- Must lead heat from a motor drive's transistors past a brake to a metal end shield.
- Datum: centre of the robot joint. z points toward the output; the transistors lie on the −x side.
- End shield: flat face at z = −68.6, with M3 threads at x = −62, y = ±10.5.
- Brake: 108 mm across, from that face back to z = −88.6. A notch in its rim, 12 wide and open outward from x = −48, lets the motor leads through.
- Circuit board: its component face is at z = −94.6. The transistors are 1.1 high in a field 24 wide that ends at x = −45.8. A soft pad, 2 mm thick when free, will be squeezed onto them by a quarter.
- An encoder ring, 56 across, spins from z = −88.6 to −93.2.
- Three 2.6 mm motor leads, 4 apart and centred on y = 0, leave the shield at x = −50 and must pass outward.
- A plastic cap surrounds the place. Its inside narrows from about radius 78 at the shield's face to 72 at z = −92.
- The drive gives up to 36 A in still air at 40 °C. Quantity: 400 a year.

The brake blocks the direct way, so the heat has to go round its rim. I mill a shelf and two legs from one block of 6061; a joint between them would add thermal resistance.

The shelf's face lies at z = −92.0. That leaves 2.6 mm to the board, or 1.5 over the transistors, which squeezes the 2 mm pad by a quarter. The shelf is 3 thick, which leaves 0.4 to the brake. Its tip stops at x = −35, 7 mm from the spinning ring.

The legs start 0.3 outside the brake. A 12 mm slot between them lets the leads through, whose row is 2 × 4 + 2.6 = 10.6 wide. Each leg is about 12 × 9.5 in section. Together, less their screw holes, they add some 0.020 / (167 × 0.00021) = 0.6 K per watt. The thin shelf adds roughly 1 more.

Long M3 screws pass down the legs, countersunk in the shelf so that their heads stay out of the way of the leads beside them. The board ends at radius 56, short of the heads.

The model, in FreeCAD:

```python
"""Large heat bridge. A shelf on the output side of the transistors, on two legs that stand on the end shield beside the brake. The motor's leads pass between them."""

import FreeCAD as App
import Part
from FreeCAD import Vector

front = 52  # where the band begins
band = 46
# coupling of a spigot in a socket
socket_depth = 16
# crossed roller bearing
roller_w = 13
hub_web = 13
plate_t = 5
# strain wave cup set
spline_w = 17
cup_l = 28.6
gear_m = 6
# frameless motor
stack = 25
winding = 6.5
shield_t = 5
# motor shaft and cable tube
bearing_back = 16.5  # from the gear's seat
# brake and drive board
brake_d = 108
brake_h = 20
stage_r = 45.8  # where the transistors end
shelf_r = 35  # the heat bridge's tip
shelf_w = 24
bridge_screw_r = 62

BREAK = 0.3
RING_FLANGE = 3
SHIELD_PILOT = 2
STANDOFF_L = 6
BOARD_T = 1.6
BRIDGE_W, BRIDGE_SLOT, BRIDGE_SCREW_PITCH, BRIDGE_CORNER, SHELF_T = 31, 12, 21, 4, 3
GAP_PAD_SEAT = 2.6
CLEAR = {3: 3.4, 4: 4.5, 5: 5.5, 6: 6.6, 8: 9, 10: 11}
SUNK_HEAD = 2.24  # ISO 10642, times the thread
SUNK = 0.4  # how far a countersunk head lies under the surface

leg_r, bridge_r, slot_r = brake_d / 2 + BREAK, bridge_screw_r + 4.5, stage_r + 2.7
# levels along the axis, from the output back
z_out = front + band
z_floor = z_out - socket_depth
z_web = z_floor - hub_web
z_ring = z_web - 1
z_roller_front = z_ring - gear_m - RING_FLANGE
z_roller = z_roller_front - roller_w
z_cup = z_roller - plate_t
z_spline = z_cup - cup_l
z_seat = z_spline - spline_w
z_bearing = z_seat - bearing_back
z_stack = z_bearing - 1.5 - winding
z_winding = z_stack - stack - winding
z_can_end = z_winding - 1 - SHIELD_PILOT
z_shield = z_can_end - shield_t
z_brake = z_shield - brake_h
z_board = z_brake - STANDOFF_L - BOARD_T
z_shelf = z_board + BOARD_T + GAP_PAD_SEAT


def sink_d(m):
    return SUNK_HEAD * m + 2 * SUNK


def countersunk(place, m, depth):
    top = sink_d(m) + 2 * BREAK
    base = place - Vector(0, 0, BREAK)
    head = Part.makeCone(top / 2, m / 2, (top - m) / 2, base)
    return head.fuse(Part.makeCylinder(CLEAR[m] / 2, depth + BREAK, base))


def bridge_holes(z):
    return [Vector(-bridge_screw_r, side * BRIDGE_SCREW_PITCH / 2, z) for side in (1, -1)]


def bridge_outline():
    half = [(-shelf_r, shelf_w / 2), (-leg_r, BRIDGE_W / 2), (-bridge_r, BRIDGE_W / 2)]
    return [*half, *[(x, -y) for x, y in half[::-1]]]


height = z_shield - z_shelf

points = [Vector(x, y, z_shelf) for x, y in bridge_outline()]
bridge = Part.Face(Part.makePolygon(points + points[:1])).extrude(Vector(0, 0, height))
corners = [e for e in bridge.Edges if e.BoundBox.ZLength > height / 2 and abs(e.CenterOfMass.x + bridge_r) < 0.01]
bridge = bridge.makeFillet(BRIDGE_CORNER, corners)

# room for the brake above the shelf
bridge = bridge.cut(Part.makeBox(leg_r, BRIDGE_W, brake_h + STANDOFF_L, Vector(-leg_r, -BRIDGE_W / 2, z_shelf + SHELF_T)))

# slot between the legs, open to the outside
slot_end = -slot_r - BRIDGE_SLOT / 2
bridge = bridge.cut(Part.makeCylinder(BRIDGE_SLOT / 2, height + 2, Vector(slot_end, 0, z_shelf - 1)))
bridge = bridge.cut(Part.makeBox(slot_end + bridge_r + 1, BRIDGE_SLOT, height + 2, Vector(-bridge_r - 1, -BRIDGE_SLOT / 2, z_shelf - 1)))

for place in bridge_holes(z_shelf):
    bridge = bridge.cut(countersunk(place, 3, height))

result = bridge.removeSplitter()
Part.show(result)
```
